Where the arm of a slicing grill leaves its lift column, two ribs and some cables run between two stainless side plates. The bracket is open below, where fat spray gets in and hands wipe. Design the piece that closes it.

- The side plates' inner faces are 50 mm apart.
- Datum: their rear lower corner. The lower edge rises from there to a front corner 117 mm forward and 79 mm up.
- The ribs' lower edges run parallel to that edge, 5.6 mm above it. The ribs end 7 mm behind the front corner.
- A 40 mm wide strut leaves the bracket at the front. Its underside is 19 mm above the front corner.
- The column's face is 8 mm behind the datum, and the bracket slides up and down along it.
- Load: a wiping hand. No sharp corners.
- 150 a year.

Two openings have to be closed: the sloping belly and the gap under the strut. One strip of 2 mm stainless 304 with a single bend does both, cut by laser and folded without special tools.

The belly is 50 mm wide and fits between the side plates, to which it is welded. It follows their lower edge for 141 mm. With its metal on the upper side, it leaves 3.6 mm to the ribs, and its rear end stays almost 7 mm off the column's face.

At the front the strip turns upright for 14 mm, which closes most of the 19 mm under the strut and leaves about 5 mm. This lip stands 5 mm in front of the ribs, and narrows by 4 mm on each side toward its top. Tumbling takes the sharpness off the edges.

The model, in build123d:

```python
"""Bracket cover. The datum, the side plates' rear lower corner, lies at y = -28, z = 906.
Forward is -y, up is +z, and x = 0 is midway between the side plates."""

import itertools
import math
from build123d import *

Z = Vector(0, 0, 1)
BRACKET = [(-28, 906), (-145, 985), (-100, 1035), (-28, 1040)]


def lay(axis, level, outline):
    """An outline as points in space: square to the axis, at that level, its two numbers in the order x, y, z."""
    return [Vector(*p[: "xyz".index(axis)], level, *p["xyz".index(axis) : 2]) for p in outline]


def sides(corners):
    return list(zip(corners, corners[1:] + corners[:1]))


def lip(a, b, way, inset=0, taper=0):
    """A flange that stands on the edge from a to b."""
    a, b = Vector(a), Vector(b)
    along = (b - a).normalized()
    return [a + along * inset, b - along * inset, b - along * (inset + taper) + way, a + along * (inset + taper) + way]


def folded(axis, start, end, path):
    """The faces of a section that is folded along one axis."""
    near, far = lay(axis, start, path), lay(axis, end, path)
    return [[near[k], near[k + 1], far[k + 1], far[k]] for k in range(len(path) - 1)]


def sheet(t, side, *faces):
    """Sheet metal on faces that are drawn to their mould lines. The metal lies on that side of the first face,
    and each later face is bent from the earlier one that it meets, at an inside radius of one thickness."""

    def normal(face):
        return sum((a.cross(b) for a, b in sides(face)), Vector()).normalized()

    def common(a, b, c, d):
        along = (b - a).normalized()
        low, high = sorted(((c - a).dot(along), (d - a).dot(along)))
        return max(low, 0), min(high, (b - a).length)

    def meeting(j):
        for i, face in enumerate(faces[:j]):
            for (m, (a, b)), (n, (c, d)) in itertools.product(enumerate(sides(face)), enumerate(sides(faces[j]))):
                along, (low, high) = (b - a).normalized(), common(a, b, c, d)
                if high - low > 1 and all((p - a).cross(along).length < 0.001 for p in (c, d)):
                    return i, m, n, along, (d - c).dot(along) > 0

    faces = [[Vector(p) for p in face] for face in faces]
    if normal(faces[0]).dot(side) < 0:
        faces[0].reverse()
    setbacks, bends, flats = [[0] * len(face) for face in faces], [], []
    for j in range(1, len(faces)):
        if meeting(j)[-1]:
            faces[j].reverse()
        i, m, n, along, _ = meeting(j)
        angle = math.atan2(normal(faces[j]).cross(normal(faces[i])).dot(along), normal(faces[j]).dot(normal(faces[i])))
        setbacks[i][m] = setbacks[j][n] = (2 * t if angle > 0 else t) * math.tan(abs(angle) / 2)
        bends.append((i, m, j, n, along, angle))
    for face, back in zip(faces, setbacks):
        ways = [(b - a).normalized() for a, b in sides(face)]
        flats.append([p + (ways[k] * back[k - 1] - ways[k - 1] * back[k]) / ways[k - 1].cross(ways[k]).dot(normal(face)) for k, p in enumerate(face)])
    solids = [Solid.extrude(Face(Wire.make_polygon(flat)), normal(face) * t) for flat, face in zip(flats, faces)]
    for i, m, j, n, along, angle in bends:
        up, (a, b) = normal(faces[i]) * t, sides(flats[i])[m]
        p, q = (a + along * s for s in common(a, b, *sides(flats[j])[n]))
        axis = Axis(p + up * 2, -along) if angle > 0 else Axis(p - up, along)
        solids.append(Solid.revolve(Face(Wire.make_polygon([p, q, q + up, p + up])), abs(math.degrees(angle)), axis))
    add(solids)


belly = folded("x", -25, 25, BRACKET[:2])[0]
with BuildPart() as cover:
    sheet(2, Z, belly, lip(belly[1], belly[2], Z * 14, taper=4))

result = cover.part
```
